- Two of these on each barbell stop the weight plates from sliding inward to the hands. 20,000 a year.
- The bar is 30 mm cold-drawn C45 steel, chromed after this part is welded on.
- Datum: the face that the plates bear on, 539 mm from the bar's middle. The rack's supports come close on the other side, so the part may be at most 8 mm long.
- The plates are plastic-cased with a 31 mm bore. The bore's edge is rounded, so their flat face begins at about 38 mm diameter.
- Worst load: the bar stood on end, with 100 kg of plates resting on this part.
- Hands and forearms brush against the inner side.

The plates' rounded bores rule out a small step: anything under 38 mm would only touch the radius and wedge into it. At 44 mm diameter, with a 0.5 mm chamfer, the ring of contact is 2.6 mm wide. The 100 kg then press on about 330 mm², or 3 MPa, which a plastic casing can bear.

The part is a plain ring 4 mm thick in S235, which welds readily. The bar's C45 doesn't: it can harden and crack beside the weld, so the bar is preheated there to about 200 °C and cools slowly afterwards. The ring's 30.1 mm bore slips over the drawn bar, but in a length of only 4 mm its play lets the ring tilt by more than 1°, or 1 mm across the rim. The welding jig therefore holds it square by the face that the plates bear on. The side toward the hands has a 2 mm radius at its rim, and inside that a flat about 5 mm wide is left for the weld.

It is turned and parted from thick-walled tube, so little has to be bored out. The chrome goes over ring and bar together.

CAD program (FreeCAD, mm):

```python
"""Bar shoulder. The plates bear on z = 0."""

import FreeCAD as App
import Part
from FreeCAD import Vector

SHOULDER_D, SHOULDER_T, SHOULDER_R, SHOULDER_EDGE, SHOULDER_BORE = 44, 4, 2, 0.5, 30.1

shoulder = Part.makeCylinder(SHOULDER_D / 2, SHOULDER_T, Vector(0, 0, -SHOULDER_T))

bottom = [e for e in shoulder.Edges if e.BoundBox.ZMax < -SHOULDER_T + 0.01]
shoulder = shoulder.makeFillet(SHOULDER_R, bottom)

top = [e for e in shoulder.Edges if e.BoundBox.ZMin > -0.01]
shoulder = shoulder.makeChamfer(SHOULDER_EDGE, top)

bore = Part.makeCylinder(SHOULDER_BORE / 2, SHOULDER_T + 2, Vector(0, 0, -SHOULDER_T - 1))
shoulder = shoulder.cut(bore)

result = shoulder
Part.show(result)
```
